Behind a robot's laser scanner, two straight screens meet in a V and hide the inside of the base. Design one screen that serves left and right.

Datum: the deck's underside, and the screen's line from the V's point outward. The slit's floor is 49 mm below the deck, and the outer cover crosses the line at 277 mm. The deck has two M3 threads, 59 and 209 mm from the point, 12 mm in front of the screen's back face; screws go in from below.

Sensor leads 3 mm thick cross the line at the point itself and 254 mm out, both with their middle 7 mm under the deck.

The screen must look black from outside and stand a finger's push of 20 N. It must not rub on the glossy floor. We need 100 a year.

Serving both sides means the screen must be the same from either end, so I make it symmetrical about the middle of its two screws. It is 1.5 mm aluminium, cut, folded once and anodised black.

The wall is 268 mm long and hangs 47.5 mm below the deck, 1.5 mm clear of the floor. A flange 200 mm long and 19 mm deep lies under the deck, with 3.4 mm holes 150 mm apart.

The flange is shorter than the wall on purpose. Over the last 34 mm at each end the wall starts only 12 mm below the deck, and the leads pass there with 3.5 mm to spare. One end serves the lead at the V's point, the other the lead near the cover.

A finger presses on one spot, so the whole fold doesn't share its 20 N. If only 25 mm of the fold beside one screw carry a push at the lower edge, they bend with about 20 x 46/(25 x 1.5²/6) = 98 MPa. A push on the tip of an end, 34 mm past the flange, bends the wall there with about 20 x 34/(35.5 x 1.5²/6) = 51 MPa. The sheet is 5052-H32, which yields at about 160 MPa, so the screen stands both.

The part in build123d (millimetres):

```python
"""Slit wall. One wing of the wall behind the lidar; it hangs from the deck, and cables pass over its low ends.

x = 0 is the middle of the two screws, 134 mm from the V's point; y = 0 is the back face, z = 0 the deck's underside.
"""

from build123d import *

SLIT_FLOOR_Z, SLIT_FLOOR_T = 193, 3
VEE_L = 268
VEE_T = 1.5
VEE_FLANGE, VEE_SCREWS = (200, 19), [(-75, -12), (75, -12)]
DECK_Z = 245
CLEAR = {3: 3.4, 4: 4.5, 5: 5.5, 6: 6.6, 8: 9}  # clearance holes
ON = (Align.CENTER, Align.CENTER, Align.MIN)


def bores(d, depth, places):
    """Holes in the open part, from each place along its z."""
    with Locations(*places):
        Cylinder(d / 2, depth, align=ON, mode=Mode.SUBTRACT)


def block(x, y, z, mode=Mode.ADD):
    """A box between two limits on each axis."""
    with Locations((sum(x) / 2, sum(y) / 2, sum(z) / 2)):
        Box(*(abs(b - a) for a, b in (x, y, z)), mode=mode)


def folded(t, *corners):
    """Section of sheet along the corners of its middle line: square bends, inside radius t."""
    line = [Vector(*c) for c in corners]
    normals = [Vector(0, 0, 1).cross(b - a).normalized() for a, b in zip(line, line[1:])]
    shifts = [normals[0], *(a + b for a, b in zip(normals, normals[1:])), normals[-1]]
    with BuildSketch() as section:
        with BuildLine():
            Polyline(*[p + n * t / 2 for p, n in zip(line, shifts)], *[p - n * t / 2 for p, n in zip(line, shifts)][::-1], close=True)
        make_face()
        for corner, shift, a, b in zip(line[1:], shifts[1:], normals, normals[1:]):
            inward = shift * (a.cross(b).Z * t / 2)
            fillet(section.vertices().sort_by_distance(corner + inward)[0], t)
            fillet(section.vertices().sort_by_distance(corner - inward)[0], 2 * t)
    return section.sketch


t, low = VEE_T, SLIT_FLOOR_Z + SLIT_FLOOR_T + 1.5 - DECK_Z
with BuildPart() as wall:
    extrude(Plane.YZ * folded(t, (-t / 2, low), (-t / 2, -t / 2), (-VEE_FLANGE[1], -t / 2)), VEE_FLANGE[0] / 2, both=True)
    block((-VEE_L / 2, VEE_L / 2), (-t, 0), (low, -12))
    bores(CLEAR[3], t, [Pos(x, y, -t) for x, y in VEE_SCREWS])

result = wall.part
```
